The electrics cabinet at the rear of a mower is open at its right side. A cover is needed there, which also bridges the gap to the frame's low rail, so that cuttings stay off the track drive.

Datum: the floor at the machine's centre; x aft, y right, z up.
- Cabinet side at y = 217; frame tubes begin at y = 223.
- The opening follows the tubes' axes from (366, 701) over (537, 695) down to (635, 392) in x, z, with a bend of 80 mm radius.
- A frame tab at x = 366 has M6 threads at y = 200, z = 490 and 650. The cabinet's front wall shares these screws.
- Low rail: 34 mm tube, axis at y = 395, z = 392, bending inward behind x = 460.
- An arm's end of 30 mm radius swings about x = 402, z = 400, out to y = 216; its tube, 40 mm across, reaches y = 236, and its eye, 30 mm across, y = 252. Its pivot sits in a frame plate, y = 257 to 272, which rises to z = 430 ahead of x = 434. Bolt heads beside it reach y = 283.
- Warm air must escape. Rain.
- 300 a year.

Only 6 mm lie between cabinet and tubes, and the cover carries no load, so it is 1.5 mm sheet: S235, laser-cut, folded, brushed at the edges and powder coated.

One sheet does both jobs. The upright wall stands at y = 220 and ends 6 mm inside the tubes' axes. At the front it folds inward into a flange, which lies on the tab and is held by the cabinet's own two screws. At the bottom it folds outward into a shelf that rests on the low rail and follows its curve.

The swinging arm decides the rest. Ahead of x = 444 the wall stops at z = 442, which leaves 12 mm round the arm's end. There the shelf begins only at y = 285, past the bolt heads.

Four slots of 120 × 3 mm let warm air out.

The part in build123d (millimetres):

```python
"""Right panel. Closes the cabinet's side, and folds out into a shelf that lies on the low rail."""

import math
from build123d import *

SIDES = (-1, 1)  # left, right
Z = Vector(0, 0, 1)
UP = (Align.CENTER, Align.CENTER, Align.MIN)
CLEAR = {3: 3.4, 4: 4.5, 5: 5.5, 6: 6.6, 8: 9, 10: 11, 12: 13, 16: 17}  # clearance holes
EDGE_BREAK, RELIEF_L = 0.3, 8  # on the cut edges of large sheet pieces, except in bend reliefs up to this long


def sin(degrees):
    return math.sin(math.radians(degrees))


def cos(degrees):
    return math.cos(math.radians(degrees))


def tan(degrees):
    return math.tan(math.radians(degrees))


TUBE = 34
TUBE_BEND = 80
HORN = 7
HOOP_Y, HOOP_FRONT, HOOP_TOP, HOOP_FALL, HOOP_REAR = 240, -325, 725, 2, 537
LEG_LEAN = 18
RAIL_Y, RAIL_Z, RAIL_FRONT = 395, 392, -195
POST_X = 360
HANGER_Y = HOOP_Y + TUBE / 2  # inner face of the frame plate that holds the arm's pivot
TAB_T, TAB_Y, TAB_BOLTS = 6, 200, (490, 650)


def hoop_z(x):
    return HOOP_TOP - (x - HOOP_FRONT) * tan(HOOP_FALL)


def leg_x(z):
    return HOOP_REAR + (hoop_z(HOOP_REAR) - z) * tan(LEG_LEAN)


def on_leg(up, out):
    """A place (x, z) measured from the leg's axis at the low rail's height, up the leg and outward from it."""
    return (leg_x(RAIL_Z) - up * sin(LEG_LEAN) + out * cos(LEG_LEAN), RAIL_Z + up * cos(LEG_LEAN) + out * sin(LEG_LEAN))


def shoulder(out):
    """The corner (x, z) of a line that follows top rail and leg at this distance outside them."""
    half = (90 - LEG_LEAN - HOOP_FALL) / 2
    return (HOOP_REAR + out / cos(half) * sin(HOOP_FALL + half), hoop_z(HOOP_REAR) + out / cos(half) * cos(HOOP_FALL + half))


RAIL_PATH = [(RAIL_FRONT, RAIL_Y, 0), (470, RAIL_Y, 0), (leg_x(RAIL_Z), 352, 0), (leg_x(RAIL_Z), HOOP_Y + HORN, 0)]
RAIL_BEND = 68
REAR_PIVOT = (402, 400)
SKIN = 1.5
PANEL_Y = 220


def rounded(points, radii, close):
    """Edges through points, each corner rounded by its radius, or chamfered if that is negative."""
    points, runs = [Vector(p) for p in points], []
    for k, (p, r) in enumerate(zip(points, radii)):
        if not r or not close and k in (0, len(points) - 1):
            runs.append([p])
            continue
        a, b = (points[k - 1] - p).normalized(), (points[(k + 1) % len(points)] - p).normalized()
        half = math.radians(a.get_angle(b)) / 2
        reach = -r if r < 0 else r / math.tan(half)
        crown = [p + (a + b).normalized() * (r / math.sin(half) - r)] if r > 0 else []
        runs.append([p + a * reach, *crown, p + b * reach])
    edges = []
    for k, run in enumerate(runs):
        if len(run) > 1:
            edges.append(Edge.make_three_point_arc(*run) if len(run) == 3 else Edge.make_line(*run))
        after = runs[(k + 1) % len(runs)][0]
        if (close or k < len(runs) - 1) and (after - run[-1]).length > 1e-6:
            edges.append(Edge.make_line(run[-1], after))
    return edges


def outline(*corners):
    """A face with corners (x, y) or (x, y, radius)."""
    face = Face(Wire(rounded([c[:2] for c in corners], [c[2] if len(c) > 2 else 0 for c in corners], True)))
    return face if face.normal_at().Z > 0 else -face


def beside(points, by):
    """The same line moved to its left."""
    points, out = [Vector(p[:2]) for p in points], []
    for k, p in enumerate(points):
        a = (p - points[k - 1] if k else points[1] - p).normalized()
        b = (points[k + 1] - p).normalized() if k < len(points) - 1 else a
        q = p + Z.cross(a + b) * (by / (1 + a.dot(b)))
        out.append((q.X, q.Y))
    return out


def folded(thickness, radius, *line):
    """The section of a sheet folded along its middle line; a third number gives a fold its own inside radius."""
    faces = []
    for side in SIDES:
        face = beside(line, side * thickness / 2)
        for k in range(1, len(line) - 1):
            a, b, c = (Vector(p[:2]) for p in line[k - 1:k + 2])
            inside = (b - a).cross(c - b).Z * side > 0
            face[k] += ((line[k][2] if len(line[k]) > 2 else radius) + (0 if inside else thickness),)
        faces.append(face)
    return outline(*faces[0], *faces[1][::-1])


def post(diameter, start, end, places=((0, 0),), plane=Plane.XY, mode=Mode.ADD):
    """Round bars from start to end along the plane's normal, on the open part."""
    with Locations(*[plane * Pos(*p, min(start, end)) for p in places]):
        Cylinder(diameter / 2, abs(end - start), align=UP, mode=mode)


def bore(diameter, start, end, places=((0, 0),), plane=Plane.XY):
    post(diameter, start, end, places, plane, Mode.SUBTRACT)


def break_edges(sheet, size, vent=0):
    """Chamfers the open sheet piece on both faces: its outline, its cut-outs, and its round holes of the diameter vent. With size 0 it stays as the laser leaves it."""
    if not size:
        return
    faces_at, rims = {}, []
    for face in sheet.faces():
        for edge in face.edges():
            faces_at.setdefault(edge, []).append(face)
    skin = list(sheet.faces().filter_by(GeomType.PLANE).sort_by(SortBy.AREA)[-2:])
    for face in skin:  # grows over the bends
        for edge in face.edges():
            other = next(f for f in faces_at[edge] if f != face)
            if face.normal_at(edge @ 0.5).dot(other.normal_at(edge @ 0.5)) > 0.999:
                skin += [other] * (other not in skin)
            elif math.isclose(2 * edge.radius, vent) if edge.is_closed else edge.length > RELIEF_L:
                rims.append(edge)
    chamfer(rims, size)


ALONG_X = Plane.YZ  # places are (y, z), depth is x
ALONG_Y = Plane.XZ  # places are (x, z), depth is -y


def on_top(x, out):
    """A place (x, z) this far above the top rails' axes."""
    return (x, hoop_z(x) + out / cos(HOOP_FALL))


edge_break = EDGE_BREAK

z, x, notch, heel = RAIL_Z + TUBE / 2 + SKIN / 2, POST_X + TAB_T + SKIN / 2, REAR_PIVOT[0] + 42, leg_x(RAIL_Z) - 35
with BuildPart() as panel:
    with BuildSketch(ALONG_Y.offset(-PANEL_Y)):
        add(outline((x + 8, 442), (notch, 442, 12), (notch, z + 8), (heel, z + 8), on_leg(45, -6), (*shoulder(-6), TUBE_BEND - 6), on_top(x + 8, -6)))
        with Locations(*[(465, 528 + 22 * k) for k in range(4)]):
            SlotOverall(120, 3, mode=Mode.SUBTRACT)
    extrude(amount=SKIN / 2, both=True)
    with BuildSketch(Plane.XY.offset(TAB_BOLTS[0] - 20)):
        add(folded(SKIN, 2, (x + 10, PANEL_Y), (x, PANEL_Y), (x, TAB_Y - 12)))
    extrude(amount=TAB_BOLTS[1] - TAB_BOLTS[0] + 40)
    bore(CLEAR[6], x - SKIN, x + SKIN, [(TAB_Y, z) for z in TAB_BOLTS], ALONG_X)
    with BuildSketch(ALONG_X.offset(notch)):
        add(folded(SKIN, 2, (PANEL_Y, z + 10), (PANEL_Y, z), (PANEL_Y + 20, z)))
    extrude(amount=heel - notch)
    with BuildSketch(Plane.XY.offset(z)):
        add(outline((notch, PANEL_Y + 15), (heel, PANEL_Y + 15), (heel, 360, 25), (*RAIL_PATH[1][:2], RAIL_BEND),
                    (POST_X + 20, RAIL_Y, 4), (POST_X + 20, HANGER_Y + 28, 4), (notch, HANGER_Y + 28, 10)))
    extrude(amount=SKIN / 2, both=True)
    break_edges(panel, edge_break)

result = panel.part
```
